- Closes one side of the gear case in a robot arm's shoulder, and carries one of the shaft's two bearings.
- Datum: the joint's mid-plane, on its axis; distances run outward.
- Case: flat face at 42 mm with a 110 mm bore, and six M4 threads on a 119 mm circle, the first at 30°. Its barrel is 128 mm across.
- Bearing: 40 × 62 × 12, from 33 to 45 mm. Only its outer ring, outside 57 mm diameter, may be touched.
- Lip seal: 40 × 47 × 4, fitted last, from outside.
- Ring encoder: lies on a face at 33 mm, held by three M3 screws on a 76 mm circle, the first at 90°.
- An arm plate turns past at 50.8 mm.
- Load on this bearing: 5.2 kN radial and 1.6 kN outward at rated torque, 7.3 and 2.3 kN at the peak.
- Rain and dust outside, gear grease inside. The cover is bedded on the case in non-setting sealant. 100 a year.

The gears mesh properly only if the bearing sits true to the case. So the spigot, bearing seat and seal seat are turned in one chucking, from 6061.

The flange is 128 mm across, flush with the barrel, and 8 mm thick. It ends at 50 mm, 0.8 mm short of the turning plate, so its six M4 screws are countersunk. A spigot of 109.95 mm reaches 9 mm into the case's bore and takes the radial load; the screws take the outward thrust, at most 380 N each.

The bearing seat is 61.99 mm, a light press, and 12 mm deep. At peak load it bears 7,300 / (62 × 12) = 10 MPa. Behind it a 57 mm relief, 1 mm deep, keeps the floor off everything but the outer ring.

The 47 mm seal bore opens outward, so the seal can follow once the bearing is pressed. The seal's rubber is up to 0.3 mm wider than the bore, and a sharp edge would shave it on its way in. So the bore's outer edge has a lead-in 0.6 mm long at 20° to the axis, which opens it to 47.4 mm. It can't be longer: the bore is only as long as the seal is wide, and 3.4 of those 4 mm must still grip. The inner face lies at 33 mm and has three M3 threads for the encoder.

The model, in FreeCAD:

```python
"""Shoulder cover."""

import FreeCAD as App
import Part
from FreeCAD import Vector
from math import cos, radians, sin, tan

CASE_X = 50
COVER_X = 42
JOINT_BEARING = (40, 62, 12)
BEARING_X = 33
SEAL_D = 47
SEAL_LEAD = 0.6                                 # length of the seal bore's lead-in, at 20 degrees to the axis
JOINT_RELIEF = (57, 1)                          # a joint bearing's shoulder meets only its outer ring
PRESS = 0.01                                    # a bearing's journal is k5 and its seat M7; with both tight it has C3 play
JOINT_SEAT = JOINT_BEARING[1] - PRESS
SHOULDER_R = 64
SHOULDER_ROOM = 110
ENCODER_PCD = 76
PITCH = {3: 0.5}
CLEAR = {4: 4.5}


def polar(r, angle):
    return r * cos(radians(angle)), r * sin(radians(angle))


def circle_of(pcd, count, start=0):
    return [polar(pcd / 2, start + 360 * k / count) for k in range(count)]


def profile(*points):
    """Half a turned section from (diameter, z); a third number chamfers that corner."""
    corners, out = [Vector(p[0] / 2, 0, p[1]) for p in points], []
    for k, p in enumerate(corners):
        if len(points[k]) > 2:
            for q in (corners[k - 1], corners[(k + 1) % len(corners)]):
                out.append(p + (q - p).normalize() * points[k][2])
        else:
            out.append(p)
    return out


def turn(section):
    face = Part.Face(Part.makePolygon(section + section[:1]))
    return face.revolve(Vector(0, 0, 0), Vector(0, 0, 1), 360)


def sink(normal, at, points, *steps):
    """A round hole of (diameter, depth) steps at each point of the face at that height."""
    section = [(0, 0)] + [(d, -depth) for d, depth in steps]
    if steps[-1][0]:
        section.append((0, -steps[-1][1]))
    tool = turn(profile(*section))
    turned = App.Rotation(Vector(0, 0, 1), normal)
    return [tool.transformed(App.Placement(Vector(x, y, at), turned).toMatrix()) for x, y in points]


def tap(normal, at, points, m, depth, spare=2):
    """A blind thread, with the core hole so many spare pitches deeper and the drill's point."""
    core, floor = m - PITCH[m], depth + spare * PITCH[m]
    return sink(normal, at, points, (m, 0), (m, depth), (core, depth), (core, floor),
                (0, floor + core / 2 * tan(radians(20))))


def countersink(normal, at, points, m, depth):
    return sink(normal, at, points, (2.24 * m, 0), (CLEAR[m], (2.24 * m - CLEAR[m]) / 2), (CLEAR[m], depth))


def cover_screws(r, room):
    return circle_of(r + room / 2, 6, 30)


def cover_section(r, room):
    """z runs inward from the outer face."""
    t, deep, (relief, step) = CASE_X - COVER_X, CASE_X - BEARING_X, JOINT_RELIEF
    floor = deep - JOINT_BEARING[2]
    return profile((SEAL_D, SEAL_LEAD), (SEAL_D + 2 * SEAL_LEAD * tan(radians(20)), 0), (2 * r, 0, 0.5), (2 * r, t),
                   (room - 0.05, t), (room - 0.05, deep, 0.5), (JOINT_SEAT, deep, 0.5), (JOINT_SEAT, floor),
                   (relief, floor), (relief, floor - step), (SEAL_D, floor - step))


part = turn(cover_section(SHOULDER_R, SHOULDER_ROOM))
part = part.cut(countersink(Vector(0, 0, -1), 0, cover_screws(SHOULDER_R, SHOULDER_ROOM), 4, CASE_X - COVER_X))
part = part.cut(tap(Vector(0, 0, 1), CASE_X - BEARING_X, circle_of(ENCODER_PCD, 3, 90), 3, 7))

result = part
Part.show(result)
```
